The belt cover on a mower's left side is open toward the machine wherever the hull wall doesn't reach. Close it. Datum is the front belt shaft; rear and up are positive. The wall's outer face is the plane to work on: the wall starts 95 mm behind the shaft and its top edge is 10 mm up. It has two tapped M5 holes 5 mm below the shaft, at 180 and 400 mm. The cover's rim starts 85 mm ahead of the shaft, rises from 60 mm up to 126 mm at 10 mm ahead, runs level to 297 mm, then falls at 9 degrees, with 25 mm corner radii. The cover's 3 mm floor has its underside on a line from (−85, −75) to (110, −144). The hood's flank spreads outward and meets the plane about 460 mm back. The belts' end bolt turns 20 mm outside the plane. 200 a year.

Everything to close lies in one plane, and a bolt turns 20 mm away, so I use a flat 2 mm sheet of S235, laser cut and welded to the rim. It comes off with the rim and leaves the belts open from above.

Ahead of the wall the sheet fills the full height and ends about 5 mm above the floor's underside, just clear of its 3 mm plate. From the wall's front edge back it only has to cover what stands above the wall. There it overlaps the wall by 30 mm, which closes the joint.

Two 5.5 mm holes in that overlap take M5 screws into the wall, which stop the long edge from rattling. At 450 mm the sheet ends, because the hood's flank reaches the same plane just behind and closes the rest.

CAD program (build123d, mm):

```python
"""Cover cheek in side view: x runs to the rear, y up, and the front belt shaft is at (0, 420). The wall's outer face is z = 0, and the sheet lies outside it."""

import math
from build123d import *

COVER_T = 2
HULL_FRONT = 95
WALL_TOP = 430
COVER_BOTTOM = 276
COVER_TOP = 546
COVER_FRONT = -85
COVER_REAR = 900
COVER_KNEE = 297
COVER_SLOPE = 9
COVER_CORNER = 25
COVER_CHIN = [(COVER_FRONT, 345), (110, COVER_BOTTOM)]
CHEEK_REAR = 450
CHEEK_SCREWS = [(180, 415), (400, 415)]
CLEAR = {3: 3.4, 4: 4.5, 5: 5.5, 6: 6.6, 8: 9, 10: 11, 12: 13.5}


def tan(degrees):
    return math.tan(math.radians(degrees))


def deck(y):
    """Height of the belt cover's sloping top."""
    return COVER_TOP - (y - COVER_KNEE) * tan(COVER_SLOPE)


def outline(*points):
    """A face through corners (x, y), rounded where a radius follows."""
    face = Face(Wire.make_polygon([p[:2] for p in points]))
    for x, y, radius in (p for p in points if len(p) > 2):
        face = face.fillet_2d(radius, [min(face.vertices(), key=lambda v: math.hypot(v.X - x, v.Y - y))])
    return face if face.normal_at().Z > 0 else -face


def holes(d, *spots):
    with Locations(*spots):
        Circle(d / 2, mode=Mode.SUBTRACT)


COVER_TOP_EDGE = [(COVER_FRONT, 480), (-10, COVER_TOP), (COVER_KNEE, COVER_TOP), (COVER_REAR, deck(COVER_REAR))]


def cover_outline():
    return outline(COVER_CHIN[0], *((*p, COVER_CORNER) for p in COVER_TOP_EDGE), (COVER_REAR, COVER_BOTTOM), (*COVER_CHIN[1], 40))


lap = WALL_TOP - 30
with BuildPart() as cheek:
    with BuildSketch():
        add(cover_outline())
        add(outline((COVER_FRONT, COVER_CHIN[0][1] + 5), (HULL_FRONT, COVER_BOTTOM + 10), (HULL_FRONT, lap, 5), (CHEEK_REAR, lap, 5), (CHEEK_REAR, 600), (COVER_FRONT, 600)), mode=Mode.INTERSECT)
        holes(CLEAR[5], *CHEEK_SCREWS)
    extrude(amount=COVER_T)

result = cheek.part
```
